Behind an opening in a mobile machine's curved skirt, this part holds five data sockets where plugs don't stick out to be knocked off.
- Datum: the skirt's vertical arc axis and the base plate's top. x runs to the right seen from outside, y outward.
- Skirt: outer radius 370, 1.5 thick. The opening spans ±13° about y and heights 64 to 106.
- Base plate threads, M5: (−80, 335) and (48, 325).
- A jack's foot plate, 6 high, has its nearest corner at (65, 331), and one edge runs from there to (105, 349).
- Socket centres, x and height: USB (−52, 76 and 94), video (4, 76 and 94), network (56, 88). Noses 16 × 8, 17 × 8 and 16 × 14; screws M3, 28 apart.
- A yanked plug pulls with 100 N.
- 120 a year.

At 120 a year a mould for a curved box with ribs and lugs doesn't pay, so it is printed in PA12 powder, which needs no tool or draft.

The socket wall is 3 mm thick and lies 22 mm behind the skirt's outside at the middle. A frame round the recess follows the skirt's curve 1 mm behind the sheet, so the skirt slides past it. Windows are 0.6 larger than the socket noses.

The recess is too shallow for straight plugs: it is 22 mm deep at the video sockets but 18 mm at the others, and a grip of 30 mm sticks out by about 10 mm. A wall 12 mm deeper would stand on the left lug's screw. So the machine's designer is asked to supply cords for all five sockets with angled plugs that stand no more than 16 mm off the wall, led toward the middle.

The wall runs down to the base plate and stands on two 8 mm lugs, each with a 3 mm triangular rib to the top. Pulled with 100 N at the upper USB socket, 86 mm above the lugs, the left rib takes 70 N and alone sees about 27 MPa at its foot.

The right lug sets the thickness of both. The network plug sits 26 mm outside the right rib, so a pull of 100 N on it loads that rib with 100 × 143 / 117 = 122 N and the lug's screw with 122 × 88 / 23 = 467 N. The screw is 16.5 mm beside the rib, and a lug of 5 mm would bend at about 60 MPa, more than the 48 MPa or so that printed PA12 bears. At 8 mm it sees about 23 MPa. The screws are M5 × 16, and reach 8 mm into the base plate. The right lug ends at x = 57, short of the jack's foot plate.

The part in build123d (millimetres):

```python
"""Socket panel. A recessed panel that stands on the base plate, close behind the skirt's opening.

Here y = 0 is the socket wall's outer face, 348 from the arc's axis, and y runs inward; x and z are the brief's x and height.
"""

import math
from types import SimpleNamespace as Sizes
from build123d import *

CLEAR = {2.5: 2.9, 3: 3.4, 4: 4.5, 5: 5.5, 6: 6.6, 8: 9, 10: 11, 12: 13.5}
FLANK_R = 370
SHEET = 1.5
CHASSIS_Z = 40
PORT = Sizes(angle=25, half=13, z=125, height=42, floor=348, wall=3, frame=6, lug=8)  # a yanked network plug bends the right lug
PORT_LUGS, PORT_RIBS = [(-80, 13), (48, 23)], (-87, 30)  # the right ones keep clear of the jack
PORT_SOCKETS = {"USB": [(-52, 9), (-52, -9)], "Video": [(4, 9), (4, -9)], "Network": [(56, 3)]}
SOCKET_NOSE = {"USB": (16, 8), "Video": (17, 8), "Network": (16, 14)}
SOCKET_PITCH = 28
TO_FRONT = Rot(90, 0, 0)


def outline_of(points, plane=Plane.XY):
    """A face through the corners; a third number is the radius of the arc that arrives at its corner."""
    with BuildSketch(plane) as sketch:
        with BuildLine():
            for a, b in zip(points, points[1:] + points[:1]):
                RadiusArc(a[:2], b[:2], b[2]) if len(b) > 2 else Line(a[:2], b[:2])
        make_face()
    return sketch.sketch


def drill(places, d, top, depth, at=Location()):
    """Holes down from the level top."""
    with Locations(*[at * Pos(x, y, top) for x, y in places]):
        Cylinder(d / 2, depth, align=(Align.CENTER, Align.CENTER, Align.MAX), mode=Mode.SUBTRACT)


def block(size, z=0, at=(0, 0), r=0, mode=Mode.ADD):
    """A box standing on the level z, with upright edges of radius r."""
    with BuildSketch(Plane.XY.offset(z)) as sketch:
        with Locations(at):
            RectangleRounded(size[0], size[1], r) if r else Rectangle(size[0], size[1])
    extrude(sketch.sketch, amount=size[2], mode=mode)


PORT_FACE = Pos(0, 0, PORT.z - CHASSIS_Z) * TO_FRONT

half = FLANK_R * math.sin(math.radians(PORT.half))
outer, top = half + PORT.frame, PORT.z - CHASSIS_Z + PORT.height / 2 + PORT.wall
with BuildPart() as panel:
    block((2 * outer, 30, PORT.height + 2 * PORT.wall), top - PORT.height - 2 * PORT.wall, (0, -15))
    with Locations((0, PORT.floor, 0)):
        Cylinder(FLANK_R - SHEET - 1, 2 * top, mode=Mode.INTERSECT)
    block((2 * half, 30, PORT.height), top - PORT.height - PORT.wall, (0, -15), mode=Mode.SUBTRACT)
    block((2 * outer, PORT.wall, top), at=(0, PORT.wall / 2))
    for (x, y), rib in zip(PORT_LUGS, PORT_RIBS):
        left, right, depth = rib - PORT.wall / 2, x + 9, y + 8
        block((right - left, depth, PORT.lug), at=((left + right) / 2, depth / 2))
        extrude(outline_of([(0, 0), (depth, 0), (depth, PORT.lug), (0, top)], Plane.YZ.offset(rib)), amount=PORT.wall / 2, both=True)
    drill(PORT_LUGS, CLEAR[5], PORT.lug, PORT.lug)
    for kind, places in PORT_SOCKETS.items():
        with BuildSketch(Plane(PORT_FACE)):
            with Locations(*places):
                Rectangle(SOCKET_NOSE[kind][0] + 0.6, SOCKET_NOSE[kind][1] + 0.6)
        extrude(amount=-PORT.wall, mode=Mode.SUBTRACT)
        drill([(x + way * SOCKET_PITCH / 2, z) for x, z in places for way in (-1, 1)], CLEAR[3], 0, PORT.wall, PORT_FACE)

result = panel.part
```
